In a wet blasting cabinet, an estimated 30 l/min of slurry runs back to a gun with an 8 mm nozzle bore, and a screen must first catch the debris and lift straight out by hand for cleaning; 200 are needed a year. It sits in a funnel that has no ledge: at the level of the screen's underside the funnel is 484.6 mm long and 93.6 mm wide, its ends rise at 65.3° and its long sides at 40.8°, and the rear side is a loose chute that the screen has to hold back. A lifting bail of Ø6 rod stands on the screen with its legs 436 mm apart, and the way out leads between two floor bars 185 mm apart, which are centred over the screen and begin 451 mm above that level.

With no ledge to rest on, the screen is a dish whose four sides lie on the funnel's own slopes; its weight seats it and keeps the chute back. It is laser-cut from 1.5 mm stainless 304, which stands the water, and folded on the brake.

The bottom has 51 slots of 70 × 3 mm with 5 mm webs between them. A roundish grain that passes 3 mm also passes the 8 mm nozzle. The slots open about 106 cm², so 30 l/min goes through at 500 cm³/s / 106 cm² = 4.7 cm/s.

The sides are 35 mm high. That makes the dish 175 mm wide at its rim and leaves 5 mm to each floor bar; at 40 mm high it would be 186 mm wide and would not lift straight out. Two Ø6.2 holes beyond the slots take the bail's legs, which are welded in.

The model, in CadQuery:

```python
"""Return screen. Its sides lie on the hopper's three slopes and on the chute."""

import math
import cadquery as cq


def sin(a):
    return math.sin(math.radians(a))


def cos(a):
    return math.cos(math.radians(a))


def tan(a):
    return math.tan(math.radians(a))


WIDTH = 900
WALL = 6  # laminate of body and hopper
SIDE_X = WIDTH / 2
HOPPER_Z = 805
SUMP_Z = 180
LEDGE = 16
SUMP_FRONT, WELL_R = 745, 140
FRONT_SLOPE, SIDE_SLOPE = [math.degrees(math.atan2(HOPPER_Z - SUMP_Z, run)) for run in (SUMP_FRONT - WALL - LEDGE, SIDE_X - WALL - LEDGE - WELL_R)]
BAR_Y = (220, 430, 640, 830)
SCREEN_Y, SCREEN_Z, SCREEN_H, SCREEN_T, SCREEN_MITRE = (BAR_Y[1] + BAR_Y[2]) / 2, 402, 35, 1.5, 1.5  # a dish that lifts straight up between two bars
SCREEN_SLOT, SCREEN_SLOTS = (70, 3), (8, 1, 51, 1)
BAIL_D = 6
BAIL_W = 436


def both_halves(*half):
    """A section that is the same at both sides of its upright axis."""
    return [*half, *[(-x, y) for x, y in reversed(half)]]


def hopper_section(z):
    """Half width and front edge of the hopper's inside at a height."""
    share = (z - SUMP_Z) / (HOPPER_Z - SUMP_Z)
    return WELL_R + share * (SIDE_X - WALL - LEDGE - WELL_R), SUMP_FRONT + share * (WALL + LEDGE - SUMP_FRONT)


SCREEN_L = 2 * (hopper_section(SCREEN_Z)[0] - 2 * SCREEN_T * tan(SIDE_SLOPE / 2))  # the dish's bottom, between its bends
SCREEN_W = 2 * (SCREEN_Y - hopper_section(SCREEN_Z)[1] - 2 * SCREEN_T * tan(FRONT_SLOPE / 2))
SCREEN_SIDES = [(turn + half_turn, across / 2, along - 2 * SCREEN_MITRE, *slopes) for turn, across, along, *slopes in (
    (90, SCREEN_L, SCREEN_W, SIDE_SLOPE, FRONT_SLOPE), (0, SCREEN_W, SCREEN_L, FRONT_SLOPE, SIDE_SLOPE)) for half_turn in (0, 180)]


def screen_bottom():
    return (
        cq.Workplane("XY")
        .rect(SCREEN_L, SCREEN_W)
        .rarray(*SCREEN_SLOTS)
        .slot2D(*SCREEN_SLOT, 90)
        .rarray(BAIL_W, 1, 2, 1)
        .circle(BAIL_D / 2 + 0.1)
        .extrude(SCREEN_T)
    )


def screen_bend(edge, length, slope):
    return (
        cq.Workplane("XZ", origin=(0, edge, 0))
        .moveTo(0, SCREEN_T / 2)
        .rect(length, SCREEN_T)
        .revolve(slope, (0, 2 * SCREEN_T), (1, 2 * SCREEN_T))
    )


def screen_side(edge, length, slope, neighbour):
    """A side of the dish, from the end of its bend along +y."""
    reach, wider = SCREEN_H / sin(slope) - 2 * SCREEN_T * tan(slope / 2), SCREEN_H / tan(neighbour)
    plane = cq.Plane(
        origin=(0, edge + 2 * SCREEN_T * sin(slope), 2 * SCREEN_T * (1 - cos(slope))),
        xDir=(1, 0, 0),
        normal=(0, -sin(slope), cos(slope)),
    )
    return (
        cq.Workplane(plane)
        .polyline(both_halves((length / 2, 0), (length / 2 + wider, reach)))
        .close()
        .extrude(SCREEN_T)
    )


screen = screen_bottom()
for turn, edge, length, slope, neighbour in SCREEN_SIDES:
    for piece in (screen_bend(edge, length, slope), screen_side(edge, length, slope, neighbour)):
        screen = screen.union(piece.rotate((0, 0, 0), (0, 0, 1), turn))

result = screen
```
